A robot's forearm carries a toothed belt drive on each flank. Each needs a cover against coolant, chips and knocks inside a lathe.

Datum: the driven pulley's axis on the flat flank; x runs back along the forearm, y across it.
- The flank is 116 mm high. It ends in a 58 mm radius about the datum and, at x = 407, in a straight edge with 32 mm corners.
- Threads in the flank, M4: x = 398, y = ±17; x = 57, 160 and 285, y = ±50.
- Driven pulley: 46 mm across, 30 high. Motor pulley: the same width, 33.2 high with its screw, at x = 235 on one flank and x = 335 on the other.
- Motor plate round that pulley: 62 along x, 88 across, 11 high with its screws.
- The rim seals on a bead of gasket, and the cover comes off for belt service.
- The forearm should stay slim, with nothing for chips to catch on.
- 600 a year, for both flanks together.

Both flanks have the same outline and screws, and the outline is symmetrical about x. One cover with room for either pulley position therefore serves both, and one pattern makes all 600. I sand cast it in A356: a dish with thick screw bosses suits casting better than folded sheet, and it takes knocks.

The cover is 40 mm deep. Its roof is 4 mm thick, so the inside is 36 high and clears the motor pulley's screw by 2.8. The side walls are 4.5 mm. They rise almost straight for 12 mm, past the motor plate, and then lean in by about 16 mm, which keeps the forearm slim and sheds chips.

Each screw passes a boss about 14 mm across. Its head is sunk in an 8 mm hole down to a land 8 mm above the rim, so that nothing stands out and a short M4 reaches the flank. The rim is faced flat for the gasket.

The part in FreeCAD (millimetres):

```python
"""Side cover. z = 0 is the rim, and the roof is at z = 40. The origin is on the driven pulley's axis, but x runs forward: the brief's x = 398 is -398 here."""

import math
import FreeCAD as App
import Part
from FreeCAD import Vector

FOREARM = 795
CLEARANCE = {3: 3.4, 4: 4.5, 5: 5.5, 6: 6.6, 8: 9, 10: 11, 12: 13.5, 16: 18}
DRAFT = 1.2
FORK_BACK = 388
FORK_HALF = 58
FORK_CORNER = 32
COVER_DEPTH, COVER_WALL, COVER_SLOPE, COVER_LAND = 40, 4.5, 17, 8
DOWN = Vector(0, 0, -1)


def on_plane(edges, z):
    return [e for e in edges if all(abs(v.Z - z) < 1e-4 for v in e.Vertexes)]


def drafted(d, base, length, way, draft=DRAFT):
    """A boss that tapers along way."""
    return Part.makeCone(d / 2, d / 2 - length * math.tan(math.radians(draft)), length, base, way)


COVER_SCREWS = [(FORK_BACK + 9 - FOREARM, side * 17) for side in (-1, 1)] + [(y - FOREARM, side * (FORK_HALF - 8)) for y in (510, 635, 738) for side in (-1, 1)]


def fork_outline(z, back, inset=0):
    """The outline of the forearm's flank, which the cover shares, about the driven pulley's axis."""
    half = FORK_HALF - inset
    left = back - FOREARM + inset
    radius = FORK_CORNER - inset
    x, y = left + radius, half - radius
    reach = radius * math.sqrt(0.5)
    bottom, top = Vector(0, -half, z), Vector(0, half, z)
    top_start, top_end = Vector(x, half, z), Vector(left, y, z)
    bottom_start, bottom_end = Vector(left, -y, z), Vector(x, -half, z)
    return Part.Wire([
        Part.Arc(bottom, Vector(half, 0, z), top).toShape(),
        Part.LineSegment(top, top_start).toShape(),
        Part.Arc(top_start, Vector(x - reach, y + reach, z), top_end).toShape(),
        Part.LineSegment(top_end, bottom_start).toShape(),
        Part.Arc(bottom_start, Vector(x - reach, -y - reach, z), bottom_end).toShape(),
        Part.LineSegment(bottom_end, bottom).toShape(),
    ])


COVER_SPOTS = [Part.makeCylinder(8 / 2, COVER_DEPTH, Vector(x, y, COVER_LAND)) for x, y in COVER_SCREWS]
COVER_HOLES = [Part.makeCylinder(CLEARANCE[4] / 2, COVER_LAND + 2, Vector(x, y, -1)) for x, y in COVER_SCREWS]


def cover_dish(inset, start, knee, top, edge):
    sections = [fork_outline(z, FORK_BACK, inset + lean) for z, lean in ((start, 0), (knee, 0.6), (top, COVER_SLOPE - inset / 2))]
    dish = Part.makeLoft(sections, True, True)
    return dish.makeFillet(edge, on_plane(dish.Edges, top) + on_plane(dish.Edges, knee))


def cover_outside():
    return cover_dish(0, -2, 12, COVER_DEPTH, 8)


def cover_room():
    room = cover_dish(COVER_WALL, -3, 10, COVER_DEPTH - 4, 4)
    for x, y in COVER_SCREWS:
        room = room.cut(drafted(15, Vector(x, y, COVER_DEPTH), COVER_DEPTH + 4, DOWN))
    return room


cover = cover_outside().cut(cover_room())
cover = cover.common(Part.makeBox(600, 200, COVER_DEPTH + 10, Vector(-500, -100, 0)))
for tool in COVER_SPOTS + COVER_HOLES:
    cover = cover.cut(tool)

result = cover.removeSplitter()
Part.show(result)
```
